On the side away from the drive, a pump's crankcase has an 80 mm bearing bore that must be closed. All depths are from the joint face, a machined boss 96 mm square. The bore holds a taper roller bearing; a shim ring, 63 mm inside and 80 mm outside, lies on its outer ring and ends 8 mm deep. Your part must hold that shim in place against 3.4 kN pushing outward, and keep the oil in. The shaft's end turns 9 mm deep and must not be touched. Four M10 threads are ready in the boss, at its corners on a 110 mm circle. The outside gets wet. Quantity: 5,000 a year.

The cover is a bearing stop first and a lid second. Each bolt takes 3.4 / 4 = 0.85 kN, 15 mm outside the edge of the bore. In a 3 mm plate about 54 mm wide at that line, this bends the corner to 157 MPa. Die-cast aluminium yields at about that, so I use C45 steel, forged and zinc plated against the wet.

The plate is 95 mm square, just inside the boss, with 11 mm holes for the bolts. An 8 mm long spigot reaches the shim and presses it with a ring from 70 to 79 mm across. Turned to 79.95 mm, it also centres the cover in the bore. A groove 3.2 mm wide and 76 mm across at its floor takes a 75 x 2.5 mm O-ring, squeezed 20%. Inside the spigot the plate stays flat, 9 mm clear of the shaft. The forged edges have 5 degrees of draft.

CAD program (CadQuery, mm):

```python
"""Closed cover."""

import cadquery as cq

PLAY = 0.05
BOSS_CORNER = 8
BOLT_CIRCLE = 110
SIDE_BOLTS = [(a * BOLT_CIRCLE / 8**0.5, b * BOLT_CIRCLE / 8**0.5) for a in (-1, 1) for b in (-1, 1)]
M10_CLEAR = 11
COVER_W = 95
COVER_T = 3
COVER_DRAFT = 5
BEARING_OD = 80
SPIGOT_R, SPIGOT_L, SPIGOT_BORE, GROOVE_R, GROOVE_Z = (BEARING_OD - PLAY) / 2, 8, 70, 38, (-5.6, -2.4)  # the spigot and its O-ring groove
SPIGOT = [
    (SPIGOT_BORE / 2 - 5, 0),
    (SPIGOT_BORE / 2 - 1, 0),
    (SPIGOT_BORE / 2, -SPIGOT_L),
    (SPIGOT_R - 0.5, -SPIGOT_L),
    (SPIGOT_R, 0.5 - SPIGOT_L),
    (SPIGOT_R, GROOVE_Z[0]),
    (GROOVE_R, GROOVE_Z[0]),
    (GROOVE_R, GROOVE_Z[1]),
    (SPIGOT_R, GROOVE_Z[1]),
    (SPIGOT_R, 1),
    (SPIGOT_BORE / 2 - 5, 1),
]

plate = cq.Sketch().rect(COVER_W, COVER_W).vertices().fillet(BOSS_CORNER)

section = (
    cq.Sketch()
    .polygon(SPIGOT + SPIGOT[:1])
    .vertices(cq.selectors.NearestToPointSelector((SPIGOT_BORE / 2 - 1, 0, 0)))
    .fillet(3)
)
spigot = cq.Workplane("XZ").placeSketch(section).revolve(360, (0, 0, 0), (0, 1, 0))

cover = (
    cq.Workplane("XY")
    .placeSketch(plate)
    .extrude(COVER_T, taper=COVER_DRAFT)
    .union(spigot)
    .faces(">Z")
    .workplane(origin=(0, 0, 0))
    .pushPoints(SIDE_BOLTS)
    .hole(M10_CLEAR)
)

result = cover
```
